At the back of a coffee kiosk a door gives access to milk cooler, water bottle and waste bucket, and must let the cooler's 65 W of heat out while shut. Measured from the hinge seam and the floor, the next panel, 9 mm thick, begins 1,040 mm away; the neighbouring panels run from 100 to 890 mm in height, and an apron overhangs from 895 mm up, but from 795 mm up where it is more than 85 mm beyond the hinge seam; its face is 46 mm out from the panels'. Two battens across the back of the opening, at heights of 120 to 160 and 832 to 872 mm, stop the door as it shuts. Two surface hinges at heights of 260 and 740 mm have M5 screws 18 mm from the seam and 15 mm above and below their middles, and a quarter-turn lock for a 22.3 mm hole has a cam that reaches 50 mm from its axis behind the next panel; spills and kicks are common, and 20 doors are built a year.

Plywood 9 mm thick matches the neighbouring panels, takes paint and is routed in one setting with all its openings. The door is 1,038 × 790 mm, which leaves 1 mm at each seam and 5 mm under the apron as it swings. Opened to about 158 degrees, it meets the apron's low end.

It weighs about 5 kg. Its weight, 0.52 m from the seam, pulls the upper hinge with 49 × 0.52 / 0.48 = 53 N, which two M5 screws through 5.5 mm holes hold easily.

Heat leaves by draught: five slots of 300 × 10 mm low down let air in, and five more near the top let it out. All ten lie between the battens.

The middle of the lock's hole is 34 mm from the free edge, at 620 mm height. The 50 mm cam then reaches about 15 mm past the seam and catches behind the next panel.

The model, in CadQuery:

```python
"""Service door, seen from outside: x runs from the middle of its width, with the hinge seam at x = 520; y is the height above the floor, and z runs outward from its inner face."""

import cadquery as cq

PANEL_CLEAR = 5.5
THIN_PLY_T = 9
BASE_X = 1430
BASE_R = 320
BASE_Z = (100, 890)
BUTTON_HOLE = 22.3
JAMB_W = 70
HINGES_Z = (260, 740)
HINGE_SCREWS = (18, 15)
LOCK_AT = (35, 620)

BASE_CORNER_X = BASE_X - BASE_R


def make_base_panel(length):
    vents = [(0, z + 5) for low in (220, 680) for z in range(low, low + 120, 24)]  # air comes in below and leaves above
    openings = cq.Workplane("XY").pushPoints(vents).rect(300, 10).extrude(THIN_PLY_T).edges("|Z").fillet(4)
    return (
        cq.Workplane("XY", origin=(0, BASE_Z[0], 0))
        .box(length - 2, BASE_Z[1] - BASE_Z[0], THIN_PLY_T, centered=(True, False, False))
        .cut(openings)
    )


def hinge_points(heights):
    """The screws of the hinges' leaves on the door, from its seam."""
    return [(HINGE_SCREWS[0], z + way * HINGE_SCREWS[1]) for z in heights for way in (1, -1)]


DOOR_W, HINGE_POINTS = BASE_CORNER_X - JAMB_W, hinge_points(HINGES_Z)

door = (
    make_base_panel(DOOR_W)
    .faces(">Z")
    .workplane(origin=(0, 0, 0))
    .pushPoints([(DOOR_W / 2 - u, z) for u, z in HINGE_POINTS])
    .hole(PANEL_CLEAR)
    .faces(">Z")
    .workplane(origin=(0, 0, 0))
    .pushPoints([(LOCK_AT[0] - DOOR_W / 2, LOCK_AT[1])])
    .hole(BUTTON_HOLE)
)

result = door
```
